Two cross ribs stiffen the frame of a 1,000 kg lifting cart, one near each end, so 200 are needed a year. Measured from the base plate's top and the cart's centre line, each rib stands on the plate, carries a welded shelf at 99 mm that reaches 365 mm either side, meets lengthwise ribs at 42.5 to 47.5 mm, 200 to 205 mm and 348.5 to 353.5 mm either side, and holds up two rails, 397 to 417 mm out, whose undersides are at 273.5 mm and to which a 19 kg sheet cover is screwed; the cover's inside is 436 mm out, but from 264 mm up it slopes in at 45°, and is 425.5 mm out at the height of the rails' undersides. When the cart rocks on two diagonal wheels, the rib is bent in its own plane by up to 0.8 kN m at mid-width, and less towards its ends.

The rib has to be deep in the middle and tall only at its ends, so one flat profile does both jobs: 5 mm S235, laser-cut and welded in.

It is 834 mm wide and 99 mm high, with an ear at each end that rises to 273.5 mm. The ears taper from 42 mm at the shelf to 24 mm under the rail, which is 20 mm wide, and stay 19 mm inside the cover's upright wall. At their tops the cover's slope comes closer, to (425.5 − 417) × cos 45° = 6 mm from their outer corners.

Taken alone, without help from plate or shelf, the full section sees 800 N m / 8,170 mm³ = 98 MPa. Two 100 × 46 mm slots lie at mid-height, where bending stress is least. Even if the full moment reached them, the stress would be 109 MPa, against a yield of 235 MPa. They save 0.3 kg.

The model, in CadQuery:

```python
"""Bulkhead, drawn lying flat: X runs across the cart from its centre line, Y up from the base plate's top, and Z through the sheet."""

import cadquery as cq


def pair(x, y):
    return [(-x, y), (x, y)]


SHELL_TOP = 324
SHELL_T = 1.5
BASE_Z = 37
BASE_T = 6
RIB_T = 5
FLOOR_Z = BASE_Z + BASE_T
RIB_TOP = 142
EAR_FROM = 375
EAR_TO = 417
TOP_RAIL_W = 20
TOP_RAIL_T = 6
TOP_RAIL_Z = SHELL_TOP - SHELL_T - TOP_RAIL_T

RIB_H = RIB_TOP - FLOOR_Z

ear = TOP_RAIL_Z - FLOOR_Z
half = [(EAR_TO, 0), (EAR_TO, ear), (EAR_TO - TOP_RAIL_W - 4, ear), (EAR_FROM, RIB_H)]
rib = (
    cq.Workplane("XY")
    .polyline(half + [(-x, y) for x, y in half[::-1]])
    .close()
    .pushPoints(pair(124, RIB_H / 2))
    .slot2D(100, 46)
    .extrude(RIB_T)
)

result = rib
```
